Each end of a rock crusher's shaft carries a heavy wheel on a keyed taper. This part draws the wheel up the taper and keeps it there, at 275 rpm, outdoors.

Datum: the shaft's end face, outward positive, in mm.

- Shaft: three M16 threads on a 92 circle. Each screw is tightened to about 60 kN.
- Wheel hub: 250 outside, ending at +4, with a bore of 124.5 there.
- Keyway in the hub: 36 wide, open at this end, reaching 77 from the axis. The key must not be able to work out.
- The full pull must go into the hub and never into the shaft's end.
- Free room outward: 150.
- Fitted and removed with hand tools.
- 120 a year, two per crusher.

A flat disc does this job, because the hub already stands 4 mm proud of the shaft. The disc bridges that gap, so all three screws pull on the wheel.

It is cut from 19 mm S355 plate and drilled. The screws pull with 180 kN in total, 16 mm inside the edge of the hub's bore. Across a diameter through one hole, the bending is about 180 000 × 16 / π / (187.5 × 19² / 6) = 81 MPa, well under the steel's 345.

At 205 mm across, the disc reaches 102 mm from the axis. It closes the keyway, which ends at 77, and still has 25 mm of hub to bear on beyond it. The holes are 17.5 mm for the M16 screws. The disc needs no spigot, since the taper centres the wheel.

The model, in FreeCAD:

```python
"""End plate. z points outward from the face that bears on the hub, which lies at +4 from the shaft's end."""

from math import cos, radians, sin

import FreeCAD as App
import Part
from FreeCAD import Vector

T19 = 19.05
CLEAR = {8: 9, 12: 13.5, 16: 17.5, 20: 22, 24: 26, 42: 48}
COVER_SCREW_D = 16
END_PLATE_D, END_PLATE_PCD, END_SCREWS = 205, 92, 3


def polar(length, angle, start=(0, 0)):
    return start[0] + length * cos(radians(angle)), start[1] + length * sin(radians(angle))


END_HOLES = [polar(END_PLATE_PCD / 2, (k + 0.5) * 360 / END_SCREWS) for k in range(END_SCREWS)]
d = END_PLATE_D
thickness = T19
holes = END_HOLES
hole_d = CLEAR[COVER_SCREW_D]

plate = Part.makeCylinder(d / 2, thickness)
drills = [Part.makeCylinder(hole_d / 2, thickness + 2, Vector(x, y, -1)) for x, y in holes]

result = plate.cut(drills)
Part.show(result)
```
